A gantry robot stands on four posts, and this plate joins each post to a concrete floor.

- Datum: the post's axis, with x toward the inside of the robot and y along the side frame.
- The post is a 140 mm square tube with a 6 mm wall. It is welded on, closed at its top, and stress-relieved at 600 °C together with the plate.
- Three 10 mm ribs are welded on: one along y = 0 out to x = 272, two along x = 0 out to y = ±202.
- An aisle runs past the post, so nothing may pass x = −70. There is room to x = 320 and y = ±240.
- The installer sets four M16 anchors and must be able to level the post from above.
- Load: 6 kN down, and 3.9 kN m tipping the post inward or outward.
- 120 a year.

The tipping moment sets the layout. The plate is flush with the post on the aisle side and runs 280 mm inboard, so the inner anchors stand 310 mm from the outer edge. With grout under the whole plate, each of that pair then pulls 3,900 / 0.310 / 2 = 6.3 kN, even without help from the weight.

It is 350 x 420 mm, which leaves 8 mm past the end of each rib for the weld. S235 plate, 20 mm thick, is cut by laser, and the screw holes are drilled in a jig after welding, when the plate has stopped moving.

The four anchor holes are 18 mm. Two M16 threads between them take jack screws, and 20 mm of plate gives these more than a full diameter of thread. The jack screws lift the plate off the floor. While it stands on them alone it tips about their line, only 130 mm from the inner anchors. The post's axis is 110 mm outboard of that line, so here the weight adds to an outward moment, and each of these anchors would pull (3,900 + 6,000 x 0.110) / 0.130 / 2 = 17.5 kN. So once the post is level, the installer must fill the gap under the whole plate with non-shrink grout, let it set and back the jack screws off before the robot runs.

A 25 mm hole under the post lets its air out during welding and stress relief, since the tube is closed at the top.

CAD program (FreeCAD, mm):

```python
"""Foot plate."""

import FreeCAD as App
import Part
from FreeCAD import Vector

CLEARANCE = {4: 4.5, 5: 5.5, 6: 6.6, 8: 9.0, 10: 11.0, 12: 13.5, 16: 18.0}
POST_WIDTH = 140
FOOT_WIDTH, FOOT_DEPTH, FOOT_THICK = 350, 420, 20
FOOT_CORNER = 3
POST_VENT = 25  # in the foot: the post breathes through it while it is welded shut and stress-relieved
ANCHOR_X, JACK_X, ANCHOR_Y = (-35, 240), 110, 160

# diameter, places
FOOT_HOLES = {
    "anchors": (CLEARANCE[16], [(x, y) for x in ANCHOR_X for y in (-ANCHOR_Y, ANCHOR_Y)]),
    "jack screws": (16, [(JACK_X, -ANCHOR_Y), (JACK_X, ANCHOR_Y)]),
    "vent": (POST_VENT, [(0, 0)])}

outer = -POST_WIDTH / 2

foot = Part.makeBox(FOOT_WIDTH, FOOT_DEPTH, FOOT_THICK, Vector(outer, -FOOT_DEPTH / 2, 0))
corners = [e for e in foot.Edges if e.BoundBox.ZLength > FOOT_THICK / 2]
foot = foot.makeFillet(FOOT_CORNER, corners)

holes = [Part.makeCylinder(diameter / 2, FOOT_THICK + 2, Vector(x, y, -1))
         for diameter, places in FOOT_HOLES.values()
         for x, y in places]

result = foot.cut(holes)
Part.show(result)
```
